This shaft turns one axis of a water monitor, by motor or by hand, and must hold the aim with the power off. Datum: the mesh point along its axis.

- Wheel: bronze, 46 teeth, module 2, pitch circle 92, face 14, hobbed straight for a single right-hand start at 2.86°. Centres 66 apart.
- Wheel torque up to 110 N m either way.
- Two 7202 bearings (15 × 35 × 11) against shoulders at ±31.
- The shaft enters through a 46 bore.
- Motor side: a tang 4.9 thick and 10 wide, its tip 51 from the datum; the motor's shaft starts at 61.
- Hand wheel side: a 15 mm lip seal from 56 to 61; a wheel with a 12 bore, 25 deep, seated at 63, with an M5 set screw at 72.
- Greased, but water may get in.
- 120 a year.

The centres fix the pitch diameter: 2 × 66 − 92 = 40. With module 2 the lead angle is 2.86°, below the friction angle of greased steel on bronze, so the wheel can't drive the shaft back.

I turn and screw-cut it in one piece from 303 stainless, which cuts cleanly and resists rust if water gets in. It isn't hardened; the bronze wheel beds in against it.

The thread is 44 over its tips and passes the 46 bore. Its full length is 28, which covers the wheel's 27.4 chord at the pitch line. Between thread and bearings the shaft is 20 across. At 110 N m the wheel pushes along the shaft with 2.4 kN, and bending there reaches about 27 MPa.

The bearing journals are 15.01, to grip the rings. A slot 5 wide and 10 deep takes the motor's tang without forcing the two shafts into line. The hand wheel's stem is 12 across, with a flat under its set screw.

The part in CadQuery (millimetres):

```python
"""Worm. Single start, right-handed; the motor's tang enters the slot at -z, the hand wheel sits at +z."""

from math import pi, radians, tan
import cadquery as cq

WORM_MODULE = 2
WORM_D = 40
WORM_LEAD = pi * WORM_MODULE
BOX_HALF = 43
WORM_CAP_T = 18
WORM_SHOULDER = 31
KNOB_SEAT = 63
KNOB_SCREW_Z = 72
BEARINGS = {6004: (20, 42, 12), 6207: (35, 72, 17), 6805: (25, 37, 7), 6813: (65, 85, 10), 7202: (15, 35, 11)}
GRIPPING = {size: bore + 0.01 for size, (bore, _, _) in BEARINGS.items()}  # the journal that grips an inner ring


tip, root, flank = WORM_D / 2 + WORM_MODULE, WORM_D / 2 - 1.25 * WORM_MODULE, tan(radians(20))
half_gap = lambda r: WORM_LEAD / 4 + (r - WORM_D / 2) * flank
helix = cq.Workplane(obj=cq.Wire.makeHelix(WORM_LEAD, WORM_LEAD, WORM_D / 2))
groove = (
    cq.Workplane("XZ")
    .polyline([
        (root, -half_gap(root)),
        (tip + 0.5, -half_gap(tip + 0.5)),
        (tip + 0.5, half_gap(tip + 0.5)),
        (root, half_gap(root)),
    ])
    .close()
    .sweep(helix, isFrenet=True)
)

end, s, seat, width = BOX_HALF + WORM_CAP_T - 1, WORM_SHOULDER, GRIPPING[7202] / 2, BEARINGS[7202][2]
worm = (
    cq.Workplane("XZ")
    .polyline([
        (0, -end), (7, -end), (7.5, 0.5 - end), (7.5, -s - width - 1), (seat, -s - width), (seat, -s),
        (10, -s), (10, -17), (root - 0.5, -17), (tip, -14), (tip, 14), (root - 0.5, 17), (10, 17), (10, s),
        (seat, s), (seat, s + width), (7.5, s + width + 1), (7.5, KNOB_SEAT - 1), (7.1, KNOB_SEAT),
        (6, KNOB_SEAT), (6, KNOB_SEAT + 23.5), (5.5, KNOB_SEAT + 24), (0, KNOB_SEAT + 24),
    ])
    .close()
    .revolve(360, (0, 0, 0), (0, 1, 0))
)
for k in range(-3, 3):
    worm = worm.cut(groove.translate((0, 0, k * WORM_LEAD)), clean=False)
worm = worm.cut(cq.Workplane("XY").box(5, 20, 20).translate((0, 0, -end)))
worm = worm.cut(cq.Workplane("XY").box(4, 20, 12).translate((7, 0, KNOB_SCREW_Z)))

result = worm
```
